Design the head half of a bed's centre beam; we need 20,000 a year. Lengths are from the middle of the bed. The inner end lies in a steel channel, 26 mm wide inside and reaching to 42 mm, held by a horizontal M8 bolt at 29 mm. A 25 mm wide cross bar passes through the middle, and needs 1.5 mm clear on each side. The other support is a leg with a vertical M8 bolt at 922.5 mm, in a seat also 26 mm wide. Between the seats and the slats there are 27 mm of height, 2 mm of it taken by a soft strip.

Slats rest at 102.5 mm and every 164 mm after that. Each brings 156 N, and a 700 N knee may land on any of them as well.

The height and the seats leave room for a 25 mm square tube. The span between bolts is 893 mm. The slats bend the beam with 96 Nm and a knee near the middle adds 155 Nm. In a 1.5 mm wall that makes 257 MPa, too much for S235, so I keep the light wall and use S355.

It starts 14 mm from the bed's middle, which gives the cross bar its clearance, and is 933.5 mm long, ending 25 mm past the leg's bolt. A horizontal 9 mm hole lies 15 mm from the inner end, and a vertical one 908.5 mm from it. Both are at the supports, where bending is small.

Saw, drilling jig and powder coat are all it needs.

The model, in OpenSCAD:

```openscad
// Head beam.

$fn = 96;

HOLE = 9;
TUBE = 25;
TUBE_R = 3;
WALL = 1.5;
SLAT_PITCH = 164;
SLAT_COUNT = 6;
SET_Y = 512.5;
SLAT_ROW = [for (k = [0 : SLAT_COUNT - 1]) (k - (SLAT_COUNT - 1) / 2) * SLAT_PITCH];
CHANNEL_BOLT = 29;
BEAM_GAP = 28;
HEAD_LEG_Y = SET_Y + SLAT_ROW[SLAT_COUNT - 1];
HEAD_BEAM_L = HEAD_LEG_Y + TUBE - BEAM_GAP / 2;
BEAM_CROSS_HOLE = CHANNEL_BOLT - BEAM_GAP / 2;  // this and the next from the beam's inner end
HEAD_BEAM_HOLE = HEAD_LEG_Y - BEAM_GAP / 2;

module rounded_rect(width, height, r) {
    offset(r = r)
        square([width - 2 * r, height - 2 * r], center = true);
}

// Runs along x; holes go along z, cross holes along y, through both walls.
module tube(width, height, start, end, holes = [], cross_holes = [], wall = WALL) {
    difference() {
        translate([start, 0, 0])
            rotate([90, 0, 90])
                linear_extrude(height = end - start)
                    difference() {
                        rounded_rect(width, height, TUBE_R);
                        rounded_rect(width - 2 * wall, height - 2 * wall, TUBE_R - wall);
                    }
        for (x = holes)
            translate([x, 0, 0])
                cylinder(d = HOLE, h = 2 * height, center = true);
        for (x = cross_holes)
            translate([x, 0, 0])
                rotate([90, 0, 0])
                    cylinder(d = HOLE, h = 2 * width, center = true);
    }
}

module head_beam() {
    tube(TUBE, TUBE, 0, HEAD_BEAM_L, [HEAD_BEAM_HOLE], [BEAM_CROSS_HOLE]);
}

head_beam();
```
